A pool robot's lift-off cover comes down over a fixed plastic outlet pipe. The pump sucks under the cover, so water leaking in round the pipe would bypass the filter. A seal belongs in that gap.

All sizes are about the pipe's axis.
- The pipe is 74 mm across at its top and widens downward to 75.7 mm where the seal ends up.
- The seal is clamped in the cover between a plastic ring below, with a bore of 83 mm, and a steel plate above, with a hole of 82 mm. They close to 1.7 mm.
- Four 3.5 mm screws pass through on a 99 mm circle.
- The cover's opening is 111 mm across at the seal.
- The cover comes off at every emptying, by hand, so the seal must slide easily.
- Suction up to 0.15 bar; pool water. 500 a year.

The pipe's taper does the work. A bore of 74.5 mm passes the 74 mm top freely and tightens slowly on the way down, to where the pipe measures 75.7 mm. There the rubber is stretched by 1.2 mm, enough to close the gap without a hard push.

A free lip just under 4 mm wide stands inside the plate's hole. It can bend as the cover moves, and 0.15 bar hardly loads it.

The washer is 2 mm thick in a space of 1.7 mm, so it is squeezed by 0.3 mm and seals against the ring as well. The outside is 110 mm, which fits the cover's opening and leaves 3.5 mm of rubber outside the four 4 mm screw holes.

EPDM bears chlorinated water. The part is a flat washer, so a steel-rule die cuts it from sheet.

CAD program (CadQuery, mm):

```python
"""Crown seal."""

import cadquery as cq

CROWN_SEAL_D = 110
CROWN_SEAL_BORE = 74.5
CROWN_SEAL_T = 2
BOSS_CIRCLE = 99

result = (
    cq.Workplane("XY")
    .circle(CROWN_SEAL_D / 2)
    .circle(CROWN_SEAL_BORE / 2)
    .polarArray(BOSS_CIRCLE / 2, 45, 360, 4)
    .circle(4 / 2)
    .extrude(CROWN_SEAL_T)
)
```
